An access opening above the wrist motors of a painting robot has to be closed. The room below is flushed with air at 5 mbar to keep vapour out.

Requirements, from the centre of the opening's faced seat:
- seat 110 mm square, with corners of 25 mm radius;
- opening 70 mm square, with corners of 22 mm radius;
- four M4 threads, 10 mm deep, at ±40 mm both ways;
- nitrile gasket between, 1.25 mm when squeezed;
- screw heads below the surface, and no sharp edges on top, because overspray is wiped off by hand and a hose may rub there;
- light, since it rides on the forearm;
- number needed: 300 a year.

Sunk heads and soft edges call for height, and a solid block of that height would be heavy. I cast a shallow hollow cap in A356 instead: 108 mm square and 14 mm high, with a 5 mm roof.

Each M4 screw bears 8 mm above the cap's underside in an 8.5 mm counterbore. Its 4 mm head ends at 12 mm, under the top. The hollow has wide round corners, so solid metal remains round the four screws and no separate bosses are needed.

The sides lean by 10° and the top edge has a 7 mm radius. Both help the pattern leave the sand, and a cloth or hose slides over them. A raised pad of about 60 × 56 mm stands 5 mm above the roof. Only the seat is faced and the four holes drilled; then the cap is tumbled and painted. The four counterbores are masked from the paint: on its rubber gasket the cap is earthed only through the screws, and wiping could otherwise charge it until it sparks in the vapour outside.

The model, in build123d:

```python
"""Elbow cap. Its underside lies on z = 0, which is 1.25 above the opening's seat, on the squeezed gasket."""

import math
from dataclasses import dataclass, replace
from itertools import pairwise
from build123d import *

def sin(degrees):
    return math.sin(math.radians(degrees))


def cos(degrees):
    return math.cos(math.radians(degrees))


def tan(degrees):
    return math.tan(math.radians(degrees))


def polar(radius, angle, centre=(0, 0)):
    return centre[0] + radius * cos(angle), centre[1] + radius * sin(angle)


def grid_of(xs, ys):
    return [(x, y) for x in xs for y in ys]


FLIP = Rot(180, 0, 0)
CLEARANCE = {3: 3.4, 4: 4.5, 5: 5.5, 6: 6.6, 8: 9, 10: 11, 12: 13.5, 20: 22}
DRILL_POINT = 140


@dataclass(frozen=True)
class Holes:
    """Like holes. Each place lies where a screw's head bears, with z out of the work."""

    places: list
    d: float
    depth: float
    kind: str = "drill"  # or tap, ream, bore
    through: bool = False
    pitch: float = 0
    seat: tuple = None  # counterbore or spot face: diameter, height above the place
    sink: float = 0  # countersink or lead-in: diameter at the place
    point: float = DRILL_POINT

    @property
    def drill_d(self):
        return {"tap": round(self.d - self.pitch, 2), "ream": round(self.d) - (0.15 if self.d < 13 else 0.25)}.get(self.kind, self.d)

    @property
    def drill_depth(self):
        return self.depth + (0 if self.through else 2 * self.pitch)

    def moved(self, frame):
        return replace(self, places=[frame * place for place in self.places])


def at(spots, z, down=False):
    """Places on a face at height z that looks up, or down."""
    return [Pos(*spot[:2], z) * FLIP if down else Pos(*spot[:2], z) for spot in spots]


def clear(places, size, depth, seat=None):
    return Holes(places, CLEARANCE[size], depth, through=True, seat=seat)


def drill(*groups):
    """Cuts groups of holes out of the part that is being built."""
    for holes in groups:
        r, above = holes.d / 2, holes.seat[1] if holes.seat else 0
        points = [(0, above), *([(holes.seat[0] / 2, above), (holes.seat[0] / 2, 0)] if holes.seat else [])]
        points += [(holes.sink / 2, 0), (r, r - holes.sink / 2)] if holes.sink else [(r, 0)]
        points.append((r, -holes.depth))
        if holes.through or holes.kind == "bore":
            points.append((0, -holes.depth))
        else:
            core = holes.drill_d / 2
            points += [(core, -holes.depth), (core, -holes.drill_depth)] if holes.kind == "tap" else []
            points.append((0, -holes.drill_depth - core / tan(holes.point / 2)))
        cutter = Solid.revolve(Face(Wire.make_polygon([(x, 0, z) for x, z in points])), 360, Axis.Z)
        add([place * cutter for place in holes.places], mode=Mode.SUBTRACT)


def oblong(x0, x1, y0, y1, r):
    return [(x0 + r, y0 + r, r), (x1 - r, y0 + r, r), (x1 - r, y1 - r, r), (x0 + r, y1 - r, r)]


def belt(circles, inset=0):
    """The closed wire that runs counter-clockwise round circles (x, y, r), and past the outside of those with a negative r."""
    circles = [(x, y, r - inset) for x, y, r in circles]
    if len(circles) == 1:
        return Pos(*circles[0][:2]) * Wire.make_circle(circles[0][2])
    ways = [math.degrees(math.atan2(y1 - y0, x1 - x0) - math.acos((r0 - r1) / math.hypot(x1 - x0, y1 - y0))) for (x0, y0, r0), (x1, y1, r1) in pairwise(circles + circles[:1])]
    edges = []
    for k, (x, y, r) in enumerate(circles):
        sweep = (ways[k] - ways[k - 1]) % 360 - (360 if r < 0 else 0)
        arc = [polar(r, ways[k - 1] + sweep * part, (x, y)) for part in (0, 0.5, 1)]
        *centre, radius = circles[(k + 1) % len(circles)]
        edges += [Edge.make_three_point_arc(*arc), Edge.make_line(arc[2], polar(radius, ways[k], centre))]
    return Wire(edges)


def patch(circles, z=0, inset=0):
    return Pos(0, 0, z) * Face(belt(circles, inset))


def block(circles, z0, z1, draft=0, edge=0, inset=0):
    """An outline drawn from z0 to z1, with draft, and with a radius on the edge where it ends."""
    with BuildPart() as body:
        extrude(patch(circles, 0, inset), abs(z1 - z0), taper=draft)
        if edge:
            fillet(faces().sort_by(Axis.Z)[-1].edges(), edge)
    return Pos(0, 0, z0) * (body.part if z1 > z0 else body.part.mirror(Plane.XY))


COVER_WALL = 5


def seat_stock(outline, stock):
    return [block(outline, 0, -stock)] if stock else []


CAP_OUTLINE, CAP_WINDOW, CAP_SPOTS = oblong(-54, 54, -54, 54, 24), oblong(-35, 35, -35, 35, 22), grid_of((-40, 40), (-40, 40))
CAP_HEIGHT, CAP_PAD = 14, oblong(-40, 20, -28, 28, 12)
CAP_HOLES = clear(at(CAP_SPOTS, CAP_HEIGHT - 6), 4, CAP_HEIGHT - 6, (8.5, 7))


def cap_casting(stock=0):
    with BuildPart() as cap:
        add(block(CAP_OUTLINE, 0, CAP_HEIGHT, 10, 7))
        add(block(CAP_PAD, CAP_HEIGHT - 4, CAP_HEIGHT + 5, 10, 2))
        add(seat_stock(CAP_OUTLINE, stock))
        add(block(CAP_WINDOW, -3, CAP_HEIGHT - COVER_WALL, 5, 4, -8), mode=Mode.SUBTRACT)
    return cap.part


with BuildPart() as cap:
    add(cap_casting())
    drill(CAP_HOLES)

result = cap.part
```
